The forearm links the elbow drive of a robot arm to its first wrist joint and carries wires inside. Datum: centre of the elbow-end face, Z into the part, X toward the wrist.
- Elbow end: Ø100 barrel taking a Ø90 spigot, 10 deep. Eight M4 countersunk radial screws at z = 6, from 22.5°; 3 mm pin at 0°. A 10 × 0.8 band lies flush over the screws.
- Wrist end: enters a Ø72 socket, 10 deep, from x = 262, axis along X at z = 62. At x = 268, a 3 mm pin toward −Z and eight M3 radial screws from 22.5° beside it.
- Plugs in the bend need a removable cover. Its edge rises from x = −50, z = 33 in an arc of radius 109.7 to x = 55, z = 111. M3 screws at (−23, ±29, 33) and (38, ±25, 68). The cover brings a bonded gasket, 1.8 wide, that seals on this edge; its screws seal under their heads.
- Zero marks on both flanks, elbow end.
- Load: 107 Nm. IP54. 600 a year.

The part is a hollow bend with a taper, which a sand core forms in one piece. At 600 a year a gravity casting in A356 is cheaper than milling it from solid.

From the Ø100 stub the body turns into an oval, 95 wide and 85 thick, which leaves room for the plugs. It then tapers to Ø74 at the wrist. Walls are about 4 mm. With the whole 107 Nm at the thin end, the closed tube sees 107,000 / 14,600 = 7 MPa. The bend is weaker, because the cover's opening cuts it, so that is where a load test belongs.

The elbow spigot stops on a ledge 4 mm wide. The wrist spigot is bored to Ø58, which leaves 7 mm of wall for the M3 threads. An O-ring rebate at its end seals the joint. The M3 holes run through the wall and so bypass that ring; their screws go in with thread locker, which seals them. Four lugs inside the opening carry the cover screws, with countersinks that centre the cover. The outer bend leans 2° so that a matching moulded cover can leave its tool.

The part in build123d (millimetres):

```python
"""Forearm."""

import math
from functools import cache
from build123d import *

FOREARM = 335  # axis 3 to axis 4; with the 162 on to axis 6, the reach is 919
GAP = 1  # running gap between two links
RATIO = 101  # a 100 to 1 gear whose flexspline is held
EFFICIENCY = 0.65  # of a gear with its two seals
PITCH = {2: 0.4, 2.5: 0.45, 3: 0.5, 4: 0.7, 6: 1, 10: 0.75, 12: 0.75, 20: 1.5, 77: 0.75}
CLEAR = {2.5: 2.9, 3: 3.4, 4: 4.5, 8: 9}
CAP_HEAD = {2.5: (4.5, 2), 3: (5.5, 2.5), 4: (7, 3)}  # ISO 4762: head, key
SUNK_HEAD = {3: (6.72, 2), 4: (8.96, 2.5)}  # ISO 10642: head, key
ARM_PLAY = 0.08  # off the spigots of upper arm and forearm, which are not ground
PILOT = 2.5
PIN_GRIP = 0.02
LEAD = 0.5  # lead-in chamfer
SOCKET_WALL, SOCKET_DEPTH = 5, 10
FLOOR_WIDTH, FLOOR_T = 4, 5  # the ledge that the spigot stops on
SCREW_LINE = 6  # from the socket's end
SCREW_SINK = 0.25  # heads lie below the band
KEY_D = 3
KEYWAY = 3.2
KEYWAY_END = 0.5
REBATE_W = 1.5
REBATE_H = 0.8
BAND_W, BAND_T = 10, 0.8
GROOVE_W = BAND_W + 0.2
BAND_END = SCREW_LINE + GROOVE_W / 2
MARK_L, MARK_W, MARK_DEPTH, MARK_OFF = 10, 1.5, 0.5, 2  # zero marks on both sides of a running gap
WALL = 4
LUG_W, LUG_H, BOSS_H, SPOT_D = 9, 8, 13, 10
COVER_THREAD = 9
BEARINGS = {6807: (35, 47, 7), 6806: (30, 42, 7), 6707: (35, 44, 5), 6705: (25, 32, 4), 6702: (15, 21, 4), 6701: (12, 18, 4)}
BEARING_W = 7
SEAL_W = 4
WASHER_H = 1
SNAP_T = 1.5
CARRIER_THREAD = 7.3
BRAKE_RIM = 1.2
HUB_L = 11
TIP_L = 2.2
COIL_GAP = 1
NOTCH_W = 7  # way out for the motor leads
MOTOR_LEAD, BRAKE_LEAD = -25, 22  # degrees from the side leg
POST_H = 8
BOARD_T = 1.6
READ_GAP, MOTOR_RING_H, OUTPUT_RING_H = 1.5, 5, 4  # encoder rings run 0.6 off their chips
RING_FLOOR = 1.2
SET_RANGE = 0.3
SHOULDER_T = 1.5


class ArmTrain:
    """What joints 1 to 3 share"""
    family = "Arm"
    front, rear, steady = BEARINGS[6807], BEARINGS[6806], BEARINGS[6702]
    nested, trough_depth = True, 2  # the end windings lie round the bearings, in a dish of the bearing plate and a trough of the carrier
    tube, shaft_bore, seal_d, tube_seal_d = 15, 19, 42, 21
    hub_pcd, hub_m = 28, 3
    brake_d, brake_l, brake_pcd, brake_seat, flats = 72, 15, 64, 28, 26
    brake_grams = (310, 25)
    ring_seat, board_d, post_af = 25, 76, 6
    plugs = {"side power": (22, 30), "tube power": (22, 66), "motor": (27, MOTOR_LEAD), "brake": (32, BRAKE_LEAD), "sensor": (29, -94),
             "side signal": (32, 48), "tube signal": (29, -66)}  # J1 to J7: radius, angle
    poles = "GND +48V"  # of an XT30
    speed = 150


class WristTrain:
    """What joints 4 to 6 share"""
    family = "Wrist"
    front, rear, steady = BEARINGS[6806], BEARINGS[6705], BEARINGS[6701]
    nested, trough_depth = False, 0
    tube, shaft_bore, seal_d, tube_seal_d = 12, 14.5, 37, 16
    hub_pcd, hub_m = 23, 2.5
    brake_d, brake_l, brake_pcd, brake_seat, flats = 54, 14, 47, 24, 22
    brake_grams = (145, 14)
    ring_seat, board_d, post_af = 21, 62, 5
    plugs = {"side power": (24, 22), "tube power": (24, -51), "motor": (25, MOTOR_LEAD), "brake": (26.5, 47), "sensor": (25, -98),
             "side signal": (24.5, 70), "tube signal": (24.5, -75)}  # J1 to J7: radius, angle
    poles, inlet = "+48V GND", "INLET GND"  # J1, a Micro-Fit, lies ahead of the board's fuse; J2 behind it is a Nano-Fit, so they can't be swapped
    speed = 180


def stacked(j):
    """Works out where each part of a joint begins, from the housing's mouth inward, and what it gives without end."""
    j.spigot_r = j.r - SOCKET_WALL
    j.bore_r = j.spigot_r + 0.5
    j.z_spigot = -GAP - SOCKET_DEPTH
    j.z_flange = j.web - GAP
    j.z_spoke = j.z_flange - j.spoke_h
    j.z_gear = j.z_flange + j.plate_t
    j.z_race = j.z_gear + j.spline_l + 0.5
    j.z_rollers = j.z_gear + j.spline_l + SHOULDER_T
    j.z_hub = j.z_gear + 1.5
    j.z_shaft = j.z_hub + HUB_L
    j.z_plate = j.z_gear + j.gear_l
    j.z_brim = j.z_plate - PILOT - 1
    j.z_front = j.z_plate - j.front_off
    j.z_snap = j.z_front - SNAP_T
    j.z_nose = j.z_snap - 1 - SEAL_W
    j.z_seat = j.z_plate + 2 * j.plate_t
    j.z_stack = j.z_front + j.front[2] + j.stack_off
    j.z_carrier = min(j.z_plate + j.plate_t, j.z_stack - 0.5 - PILOT)  # the plate's pilot stops short of the stator
    j.z_dish = j.z_stack - j.coil - COIL_GAP
    j.z_coil_end = j.z_stack + j.stack + j.coil
    j.z_wall = j.z_coil_end + COIL_GAP
    j.z_rear = j.z_wall - j.trough_depth
    j.z_brake = j.z_rear + BEARING_W + WASHER_H + 1.5
    j.z_rim = j.z_brake + BRAKE_RIM
    j.z_board = j.z_brake + j.brake_l + POST_H
    j.z_ring = j.z_board - READ_GAP - MOTOR_RING_H
    j.z_shaft_end = j.z_board - READ_GAP - RING_FLOOR - SET_RANGE
    j.z_steady = j.z_ring - 1 - j.steady[2]
    j.z_top = j.z_board + BOARD_T
    j.z_tube_end = j.z_top + READ_GAP + OUTPUT_RING_H + TIP_L
    j.coil_r = (j.motor_d / 2 - j.rim + j.gap_d / 2 + 1.3) / 2
    j.notch_r = max(j.coil_r, j.rear[1] / 2 + 1.5 + NOTCH_W / 2)
    j.post_thread = j.z_brake - j.z_wall if j.nested else CARRIER_THREAD
    j.brim_d = j.gear_pcd - 8
    j.spoke_angle = 360 / j.coupling_n  # midway between two coupling screws
    j.rated = min(j.average, math.floor(j.motor_nm * RATIO * EFFICIENCY))
    j.peak = min(j.gear_peak, 2 * j.rated)
    j.amps = round(j.motor_amps * j.rated / (j.motor_nm * RATIO * EFFICIENCY), 1)
    return j


@stacked
class Medium(ArmTrain):
    """Joint 3"""
    name = "Medium"
    r, main, side, bend = 50, 85, 75, 10
    seam = (78, -16, 53, 135)
    heel_screw, lug_screw, cover_m = (-37, 25), (32, 36), 3
    coupling_n, coupling_m = 8, 4
    web, plate_t = 5, 3
    hub_bore_r, root_r, lobe_r, window_r, spoke_w, spoke_h = 20.5, 26, 35, 40, 3.8, 10.5  # torque sensor
    size, gear_d, gear_l, gear_pcd, gear_n, gear_m, gear_screw = 20, 90, 29, 84, 12, 3, 35
    spline_d, spline_l, track_d, out_pcd, out_m, out_screw = 70, 8.5, 72.5, 62, 3, 14
    motor_d, stack, coil, gap_d, rotor_bore, rim, stack_off = 70, 22, 5, 51, 40, 2, 5.5
    carrier_d, trough_w, front_off = 77, 10, 5
    front = BEARINGS[6707]  # slim enough to lie inside the flexspline
    gear_grams, motor_grams = (60, 315, 180, 120, 120), (196, 110, 133)
    motor_nm, motor_amps, average, gear_peak = 1, 7.7, 64, 107
    brake, brake_nm = "Elbow brake", 0.8


@stacked
class Small(WristTrain):
    """Joints 4 to 6"""
    name = "Small"
    r, main, side, bend = 41, 88, 73, 9
    seam = (78, -20, 48, 129)
    heel_screw, lug_screw, cover_m = (-36, 0), (26, 28), 2.5
    coupling_n, coupling_m = 8, 3
    web, plate_t = 4, 3
    hub_bore_r, root_r, lobe_r, window_r, spoke_w, spoke_h = 14.5, 19.5, 29.8, 32, 2.8, 8  # torque sensor
    size, gear_d, gear_l, gear_pcd, gear_n, gear_m, gear_screw = 17, 72, 26.5, 66, 12, 3, 20
    spline_d, spline_l, track_d, out_pcd, out_m, out_screw = 60, 6.5, 67, 54, 3, 20
    motor_d, stack, coil, gap_d, rotor_bore, rim, stack_off = 50, 14, 4, 37, 28, 1.6, 5
    carrier_d, front_off = 57, 0.5
    gear_grams, motor_grams = (45, 50, 40, 62, 75), (70, 35, 52)
    motor_nm, motor_amps, average, gear_peak = 0.42, 4.4, 51, 70
    brake, brake_nm = "Wrist brake", 0.3


class Forearm:
    """The forearm casting: z from its socket's end, x along the arm"""
    r = Medium.r
    stub, top, under = 15, 115, 24  # the bend starts here; outer and inner face at the elbow
    oval = (58, 47.5, 42.5, 68.5)  # x, half width, half thickness, centre z
    tip = (FOREARM - Small.side, 37, 37, 62)
    fullness = (3.1, 1.1, 0.7)  # of the bend: outside, flank, throat
    draft = 2  # lets the cover leave its mould
    seam = (33, -50, 55, 111)
    heel_screw, lug_screw, cover_m = (-23, 29), (38, 25), 3
    bore_r = 29  # inside the spigot


SPIGOT_WALL = 7
ARM_SEAM = 0.2
UP = (Align.CENTER, Align.CENTER, Align.MIN)
DOWN = (Align.CENTER, Align.CENTER, Align.MAX)
FLIP = Rot(180, 0, 0)


def chamfered(points):
    """An outline of (r, z) corners; a third number breaks that corner."""
    out = []
    for before, p, after in zip(points[-1:] + points, points, points[1:] + points[:1]):
        for q in (before, after) if len(p) > 2 else (None,):
            t = p[2] / math.dist(p[:2], q[:2]) if q else 0
            out.append((p[0] + t * (q[0] - p[0]), p[1] + t * (q[1] - p[1])) if q else p)
    return out


def section(points):
    """Half a section through the Z axis, to be revolved."""
    with BuildSketch(Plane.XZ) as half:
        with BuildLine():
            Polyline(*chamfered(points), close=True)
        make_face()
    return half.sketch


def ring(r0, r1, z0, z1):
    return section([(r0, z0), (r1, z0), (r1, z1), (r0, z1)])


def drill_depth(m, depth):
    return depth + 3 * PITCH[m]


@cache
def tapped(m, depth):
    """A blind tapped hole, down from z = 0."""
    core = (m - PITCH[m]) / 2
    with BuildPart() as hole:
        revolve(section([(0, 0), (m / 2, 0), (m / 2, -depth), (core, -depth), (core, -drill_depth(m, depth)), (0, -drill_depth(m, depth))]))
    return hole.part


def radial(r, angle, z):
    """A place on a barrel, its Z axis pointing outward."""
    return Rot(0, 0, angle) * Pos(r, 0, z) * Rot(0, 90, 0)


def coupling_angles(j):
    return [(k + 0.5) * 360 / j.coupling_n for k in range(j.coupling_n)]


@cache
def socket_cut(j, outer):
    """What is machined out of a socket that ends on z = 0 and opens toward +Z; the screws sit at radius outer."""
    head, hole, bore = SUNK_HEAD[j.coupling_m][0] / 2 + SCREW_SINK + 0.2, CLEAR[j.coupling_m] / 2, j.spigot_r
    with BuildPart() as cut:
        revolve(section([(0, -SOCKET_DEPTH), (bore, -SOCKET_DEPTH), (bore, -LEAD), (bore + 2 * LEAD, LEAD), (0, LEAD)]))
        with BuildSketch(Plane.XY.offset(LEAD)):
            SlotCenterPoint((bore - 1, 0), (bore + KEYWAY_END, 0), KEYWAY)
        extrude(amount=-LEAD - SCREW_LINE - KEY_D + 1)
        with Locations([radial(outer + 0.2, a, -SCREW_LINE) for a in coupling_angles(j)]):
            Cylinder(hole, SOCKET_WALL, align=DOWN)
            Cone(hole, head, head - hole, align=DOWN)
    return cut.part


def band_groove(j, middle):
    return ring(j.r - BAND_T, j.r + 1, middle - GROOVE_W / 2, middle + GROOVE_W / 2)


@cache
def spigot_holes(j):
    """The tapped holes and the pin hole of a spigot."""
    with BuildPart() as holes:
        with Locations([radial(j.spigot_r + 1, a, -SCREW_LINE) for a in coupling_angles(j)]):
            Cylinder(j.coupling_m / 2, SPIGOT_WALL + 2, align=DOWN)
        with Locations(radial(j.spigot_r + 1, 0, -SCREW_LINE)):
            Cylinder((KEY_D - PIN_GRIP) / 2, SPIGOT_WALL + 2, align=DOWN)
    return holes.part


def spigot_end(j, z, sense=1, stock=0, play=ARM_PLAY):
    """The outer corner of a spigot that ends on z: the O-ring's rebate and the lead-in."""
    r, step = j.spigot_r - play / 2 + stock, z + sense * REBATE_H
    return [(j.spigot_r - REBATE_W, z), (j.spigot_r - REBATE_W, step), (r - 0.3 - stock, step), (r, step + sense * (0.3 + stock))]


def zero_mark(place, r, start):
    """A tick on the flank of a barrel, from start along its axis."""
    with BuildPart() as mark:
        with BuildSketch(Plane.XZ.offset(r - MARK_DEPTH)):
            with Locations((0, start + MARK_OFF + MARK_L / 2)):
                SlotOverall(MARK_L, MARK_W, rotation=90)
        extrude(amount=2 * MARK_DEPTH)
    return place * mark.part


def zero_marks(j):
    """Cast on both flanks: at a housing's mouth, and behind the band of a socket."""
    ends = [(Pos(), BAND_END)] if j is Forearm else [(Pos(), 0), (port(j) * FLIP, BAND_END)]
    return [zero_mark(end * Rot(0, 0, side), j.r, start) for end, start in ends for side in (0, 180)]


def port(j):
    """The end of a housing's side leg, Z outward."""
    return Pos(j.side, 0, j.main) * Rot(0, 90, 0)


QUARTER = (1, math.sqrt(0.5), 1)  # weights of a quarter circle


@cache
def forearm_body(inset=0, start=0, stop=0):
    """The forearm, inset from its skin: a round stub, a full bend into an oval, and a taper to the round tip."""
    f, faces = Forearm, []
    r, corner = f.r - inset, (f.top - f.under) / 2 - inset
    t = stop / (f.tip[0] - f.oval[0])
    tip = [b + t * (b - a) for a, b in zip(f.oval, f.tip)]
    for across in (1, -1):
        for inward in (1, -1):
            net, weights = [], []
            for (u, v), w in zip(((0, across), (inward, across), (inward, 0)), QUARTER):
                ovals = [(x, v * (a - inset), z - u * (b - inset)) for x, a, b, z in (f.oval, tip)]
                knee = (f.top + f.under) / 2 - u * corner
                drafted = r - (knee - f.stub) * math.tan(math.radians(f.draft))
                net.append([(u * r, v * r, f.stub), (u * drafted, v * drafted, knee), *ovals])
                weights.append([w, w * f.fullness[u + 1], w, w])
            faces.append(Face.make_bezier_surface([row[:3] for row in net], [row[:3] for row in weights]))
            faces.append(Face.make_bezier_surface([row[2:] for row in net], [row[2:] for row in weights]))
    faces.append(Face(Wire([face.edges().sort_by(Axis.X)[-1] for face in faces[1::2]])))
    faces += Solid.make_cylinder(r, f.stub - start, Plane.XY.offset(start)).faces().sort_by(Axis.Z)[:2]
    return Solid(Shell(faces)).fix()


def seam_radius(j):
    level, x0, x1, z1 = j.seam
    return ((x1 - x0) ** 2 + (z1 - level) ** 2) / (2 * (z1 - level))


def seam_height(j, x):
    level, x0 = j.seam[:2]
    return level + seam_radius(j) - math.sqrt(seam_radius(j) ** 2 - max(x - x0, 0) ** 2)


@cache
def above_seam(j, lift=0):
    """All that lies on the cover's side of the seam, by more than lift."""
    (level, x0, *_), big = j.seam, seam_radius(j)
    with BuildPart() as above:
        with BuildSketch(Plane.XZ):
            with BuildLine():
                RadiusArc((x0, level + lift), (x0 + big - lift, level + big), lift - big)
                Polyline((x0 + big - lift, level + big), (x0 + big - lift, 300), (-200, 300), (-200, level + lift), (x0, level + lift))
            make_face()
        extrude(amount=200, both=True)
    return above.part


def cover_screws(j):
    """The cover screws: x, y, the height of their seat on the casting, and whether the seat is part of the rim."""
    lug = lambda x: math.floor(seam_height(j, x - SPOT_D / 2)) - 2
    in_rim = j is not Forearm
    (hx, hy), (lx, ly) = j.heel_screw, j.lug_screw
    return [(hx, y, j.seam[0] if in_rim else lug(hx), in_rim) for y in sorted({hy, -hy})] + [(lx, y, lug(lx), False) for y in (-ly, ly)]


def well_d(j):
    return CAP_HEAD[j.cover_m][0] + 1


def cone_r(j):
    return well_d(j) / 2 + 0.25


def ear(x, y, z, width, outward):
    """A round-ended tongue from a screw to the wall: straight out from the axis, or along Y."""
    angle = math.degrees(math.atan2(y, x if outward else 0))
    with BuildSketch(Plane.XY.offset(z)) as tongue:
        with Locations(Pos(x, y) * Rot(0, 0, angle) * Pos(15, 0)):
            SlotCenterToCenter(30, width)
    return tongue.sketch


@cache
def cover_lugs(j):
    with BuildPart() as lugs:
        for x, y, z, in_rim in cover_screws(j):
            if in_rim:
                extrude(ear(x, y, z - BOSS_H, LUG_W, True), amount=BOSS_H + 1.5)
            else:
                extrude(ear(x, y, z - LUG_H, LUG_W, False), amount=LUG_H + 1)
    return lugs.part


@cache
def cover_threads(j):
    with BuildPart() as holes:
        for x, y, z, in_rim in cover_screws(j):
            with Locations((x, y, z)):
                if in_rim:
                    add(tapped(j.cover_m, COVER_THREAD))
                else:
                    Cylinder(SPOT_D / 2, 1.5, align=UP)
                    Cone(1, cone_r(j), cone_r(j) - 1, align=DOWN)
                    Cylinder(j.cover_m / 2, LUG_H + 0.5, align=DOWN)
    return holes.part


WRIST_END = Pos(Forearm.tip[0], 0, Forearm.tip[3]) * Rot(0, 90, 0) * FLIP


@cache
def forearm_room():
    with BuildPart() as room:
        add(forearm_body(WALL, SOCKET_DEPTH + FLOOR_T - 1, -WALL))
        add(cover_lugs(Forearm), mode=Mode.SUBTRACT)
    return room.part


spigot = [(0, 1), (0, -SOCKET_DEPTH), *spigot_end(Small, -SOCKET_DEPTH), (Small.spigot_r - ARM_PLAY / 2, 1)]
with BuildPart() as part:
    add(forearm_body(0, 0, -ARM_SEAM))
    revolve(WRIST_END * section(spigot), WRIST_END.z_axis)
    add(forearm_room(), mode=Mode.SUBTRACT)
    add(above_seam(Forearm), mode=Mode.SUBTRACT)
    with Locations(WRIST_END):
        Cylinder(Forearm.bore_r, 3 * SOCKET_DEPTH, mode=Mode.SUBTRACT)
        add(spigot_holes(Small), mode=Mode.SUBTRACT)
    Cylinder(Medium.spigot_r - FLOOR_WIDTH, SOCKET_DEPTH + FLOOR_T - 0.5, align=UP, mode=Mode.SUBTRACT)
    revolve(band_groove(Medium, SCREW_LINE), mode=Mode.SUBTRACT)
    with Locations(FLIP):
        add(socket_cut(Medium, Medium.r - BAND_T), mode=Mode.SUBTRACT)
    add(cover_threads(Forearm), mode=Mode.SUBTRACT)
    add(zero_marks(Forearm), mode=Mode.SUBTRACT)

result = part.part
```
